This gear brings a motor's torque, 4 N m rated and 26 N m at peak, into a gearbox at 4,050 rpm, in oil. It meshes with a 52-tooth right-hand wheel of normal module 1.25, 15.7° helix and 16 mm face, at 50 mm centres; the ratio is 2.08. The motor shaft ends in a 25 mm nose with a 15 mm socket, 23 mm deep, and a 4 mm hole across it, 5 mm from its end. From that end, the middle of the mesh lies 13 mm ahead and another shaft's end 23.5 mm ahead. The motor's bearing and seal have 25 mm bores and must go on over the nose before the gear is fitted. Each of 1,500 gearmotors a year takes one.

With 25 left-hand teeth the pinion is 35 mm across, too large for the bearing and seal to pass, so it is a separate piece that plugs into the shaft. That also lets the teeth have 16MnCr5, case hardened, without hardening a whole motor shaft.

The teeth are 18 mm wide, 2 mm more than the wheel's, so the mesh stays full if the motor sits up to 1 mm off. They end 1.5 mm short of the next shaft. A 22 mm collar, thinner than the 29 mm tooth root, lets the hob run out and seats against the nose.

The shank is ground to 15.03 mm for a press fit and is 22 mm long, 1 mm short of the socket's floor, so the collar seats first. A 4 mm cross hole, drilled before hardening, takes a pin in case the press fit slips. At peak the pin would see 26 / 0.015 = 1.7 kN on each shear plane.

The part in build123d (millimetres):

```python
"""Input pinion.

Z runs along its axis toward the motor, and a station is a Z. The end of the motor shaft's nose is at Z = -25, and the teeth lie ahead of it, toward -Z.
"""

import math
from build123d import *

CENTRES = 50  # main axis to intermediate shaft
EDGE = 0.5  # lead-in chamfer and edge break
TIGHT = 0.03
BACKLASH = 0.06
INPUT_PINION, FIRST_WHEEL = (1.25, 25, 0, -1), (1.25, 52, 0, 1)
SECOND_PINION, OUTPUT_WHEEL = (1.75, 13, 0.4, 1), (1.75, 40, -0.4, -1)
HELIX = {a[0]: math.degrees(math.acos(a[0] * (a[1] + b[1]) / (2 * CENTRES))) for a, b in ((INPUT_PINION, FIRST_WHEEL), (SECOND_PINION, OUTPUT_WHEEL))}
FIRST_MESH, FIRST_FACE = -38, 16  # station of the middle of the teeth, and the wheel's width
PINION_WIDER = 2
NOSE, PINION_SHANK, SHANK_L = -25, 15, 22
CROSS_PIN = 4
CROSS_PIN_AT = -20


def stepped(start, rows, inside=False):
    """Outline (radius, station) of a run of diameters, with a chamfer on each outside corner."""
    points, way = [], 1 if inside else -1
    for k, (d, end, edge) in enumerate(rows):
        steps = [way * (rows[n][0] - d) / 2 if 0 <= n < len(rows) else d for n in (k - 1, k + 1)]
        first, last = (min(edge, step) if step > 0.2 else 0 for step in steps)
        points += [(d / 2 + way * first, start), (d / 2, start + first), (d / 2, end - last), (d / 2 + way * last, end)]
        start = end
    return [p for k, p in enumerate(points) if k == 0 or math.dist(p, points[k - 1]) > 1e-6]


def half_section(points):
    """A closed outline (radius, station) to revolve."""
    with BuildSketch(Plane.XZ) as section:
        with BuildLine():
            Polyline(*points, close=True)
        make_face()
    return section.sketch


def to_axis(line):
    return half_section([(0, line[0][1]), *line, (0, line[-1][1])])


def pitch_radius(gear):
    return gear[0] * gear[1] / 2 / math.cos(math.radians(HELIX[gear[0]]))


def tip_diameter(gear):
    return round(2 * (pitch_radius(gear) + gear[0] * (1 + gear[2])), 1)


def lead(gear):
    """Length of one turn of a tooth; negative for a left hand."""
    return gear[3] * math.tau * pitch_radius(gear) / math.tan(math.radians(HELIX[gear[0]]))


def tooth_gap(gear, start, width):
    """One helical involute gap; at the middle of the face a tooth stands on +X."""
    module, teeth, shift, _ = gear
    pressure = math.atan(math.tan(math.radians(20)) / math.cos(math.radians(HELIX[module])))
    pitch = pitch_radius(gear)
    base, root, rim = pitch * math.cos(pressure), pitch - module * (1.25 - shift), tip_diameter(gear) / 2 + 0.2
    half_tooth = (math.pi / 2 + 2 * shift * math.tan(math.radians(20))) / teeth - BACKLASH / (2 * pitch)

    def flank(radius):
        roll = math.acos(min(base / radius, 1))
        angle = math.pi / teeth - (half_tooth + math.tan(pressure) - pressure - math.tan(roll) + roll)
        return radius * math.cos(angle), radius * math.sin(angle)

    foot = root + 0.2 * module
    upper = [flank(foot + (rim - foot) * k / 5) for k in range(6)]
    lower = [(x, -y) for x, y in upper]
    with BuildSketch(Plane.XY.offset(start - 1).rotated((0, 0, 180 / teeth - 360 * (width / 2 + 1) / lead(gear)))) as gap:
        with BuildLine():
            Spline(*upper)
            Spline(*lower)
            ThreePointArc(upper[0], (root, 0), lower[0])
            Polyline(upper[-1], (rim + 0.5, 0), lower[-1])
        make_face()
    return Solid.extrude_linear_with_rotation(gap.sketch.face(), (0, 0, start - 1), (0, 0, width + 2), 360 * (width + 2) / lead(gear))


INPUT_W = FIRST_FACE + PINION_WIDER
INPUT_FRONT = FIRST_MESH - INPUT_W / 2
INPUT_ROWS = [(tip_diameter(INPUT_PINION), INPUT_FRONT + INPUT_W, 0.8), (22, NOSE, EDGE), (PINION_SHANK + TIGHT, NOSE + SHANK_L, 1)]

with BuildPart() as pinion:
    revolve(to_axis(stepped(INPUT_FRONT, INPUT_ROWS)), Axis.Z)
    with Locations((0, 0, CROSS_PIN_AT)):
        Cylinder(CROSS_PIN / 2, 2 * PINION_SHANK, rotation=(0, 90, 0), mode=Mode.SUBTRACT)
    gap = tooth_gap(INPUT_PINION, INPUT_FRONT, INPUT_W)
    with PolarLocations(0, INPUT_PINION[1]):
        add(gap, mode=Mode.SUBTRACT)

result = pinion.part
```
